Design the carrier for the electronics in a sealed tube under water. It must also take their heat, 170 W, to the tube's wall. Measure from the tube's axis and the inside floor of its end cap, in mm.

- Tube: bore 142, free from 11 to 165; nearer the cap only 132.
- Cap: two M4 threads at 31 either side, 10 below the axis.
- Four servo drives, 22 x 88 x 44 high, at 12 and 36 either side, M3 holes at 99 and 139.
- Power supply 117 x 61, M3 at ±53, 38 and 88.
- Circuit board above it, M3 spacers at ±49, 25 and 153.
- Two heat pads 140 x 30, 1.6 thick when squeezed, 5 W/m K.

Everything is wired on the bench and slides in with the cap. Sixty a year.

Heat decides this one. A bent sheet would be cheaper but too thin to carry 85 W to each side, so the tray is milled from one block of aluminium 6061-T6, with no joint in the heat's path.

An 8 mm web spans the tube, drives below and supply above. With the heat spread evenly, it rises by 85 x 0.061/(2 x 167 x 0.0012) = 13 K from edge to middle. Each edge grows into a shoe 32 mm high and 150 mm long, curved to 69.4 mm radius. That is the bore less the squeezed pad, which adds 6.5 K.

The shoes run from 14 to 164 mm, inside the free length. Two narrow necks reach on to the cap and end in 5 mm upright lugs with the M4 holes. The drives' screws pass through the web from above; the supply and the spacers get M3 threads.

CAD program (CadQuery, mm):

```python
"""Tray. A solid heat bridge along y: servo drives hang under its web, and two lugs hold it to the cap. Its two shoes follow the tube's bore, and pass 170 W to the water with the drives 37 K above it.
The origin is on the tube's axis, 89 from the inside floor of the cap, which lies toward -y; z is up."""

import math
import cadquery as cq

GASKET_FITTED = 1.6
CAN_BORE = 142
TRAY_LOW, TRAY_TOP, TRAY_W, TRAY_L, SHOE_H = -3, 5, 122, 150, 32  # heights are from the housing's axis
TRAY_NECK, TRAY_NECK_R, TRAY_LUG_W, TRAY_LUG_T, TRAY_SCREWS = 14, 6.5, 18, 5, [(-31, -10), (31, -10)]
SHOE_R, TRAY_END = CAN_BORE / 2 - GASKET_FITTED, TRAY_L / 2 + TRAY_NECK
BOARD_SCREWS = [(x, y) for x in (-49, 49) for y in (-64, 64)]
SERVOS_X = (-36, -12, 12, 36)
SERVO_Y = 30
SERVO_SCREW_Y = 20
SUPPLY_Y = -26
SUPPLY_SCREWS = [(x, y) for x in (-53, 53) for y in (-25, 25)]
THREAD = {3: (0.5, 3.4, 2.5), 4: (0.7, 4.5, 3), 5: (0.8, 5.5, 4), 6: (1, 6.6, 5), 8: (1.25, 9, 6), 10: (1.5, 11, 8), 12: (1.5, 13, 10), 16: (1.5, 17, 14), 20: (1.5, 21, 17), 24: (1.5, 25, 19)}


def clear(size):
    return THREAD[size][1]


SERVO_HOLES = [(x, SERVO_Y + k * SERVO_SCREW_Y) for x in SERVOS_X for k in (-1, 1)]
SUPPLY_HOLES = [(x, SUPPLY_Y + y) for x, y in SUPPLY_SCREWS]

half = SHOE_H / 2
shoe_x = math.sqrt(SHOE_R**2 - half**2)  # where the bore's curve meets the top and bottom of a shoe

lugs = (
    cq.Workplane("XY")
    .pushPoints([(x, -(TRAY_L + TRAY_NECK) / 2) for x, z in TRAY_SCREWS])
    .box(TRAY_LUG_W, TRAY_NECK, SHOE_H)
)
above_web = (
    cq.Workplane("XY", origin=(0, 0, TRAY_TOP))
    .box(TRAY_W, 2 * TRAY_END, SHOE_H, centered=(True, True, False))
)
below_web = (
    cq.Workplane("XY", origin=(0, 0, TRAY_LOW - SHOE_H))
    .box(TRAY_W, 2 * (TRAY_END - TRAY_LUG_T), SHOE_H, centered=(True, True, False))
)

tray = (
    cq.Workplane("XZ")
    .moveTo(-shoe_x, -half)
    .lineTo(shoe_x, -half)
    .threePointArc((SHOE_R, 0), (shoe_x, half))
    .lineTo(-shoe_x, half)
    .threePointArc((-SHOE_R, 0), (-shoe_x, -half))
    .close()
    .extrude(TRAY_L / 2, both=True)
    .union(lugs)
    .edges("|Z")
    .filter(lambda e: abs(e.Center().y + TRAY_L / 2) < 0.01)
    .fillet(TRAY_NECK_R)
    .cut(above_web)
    .cut(below_web)
)

tray = (
    tray.copyWorkplane(cq.Workplane("XY", origin=(0, 0, TRAY_TOP)))
    .pushPoints(SERVO_HOLES)
    .hole(clear(3))
    .copyWorkplane(cq.Workplane("XY", origin=(0, 0, TRAY_TOP)))
    .pushPoints(BOARD_SCREWS + SUPPLY_HOLES)
    .hole(3)
    .copyWorkplane(cq.Workplane("XZ", origin=(0, -TRAY_END, 0)))
    .pushPoints(TRAY_SCREWS)
    .hole(clear(4), TRAY_LUG_T)
)

result = tray
```
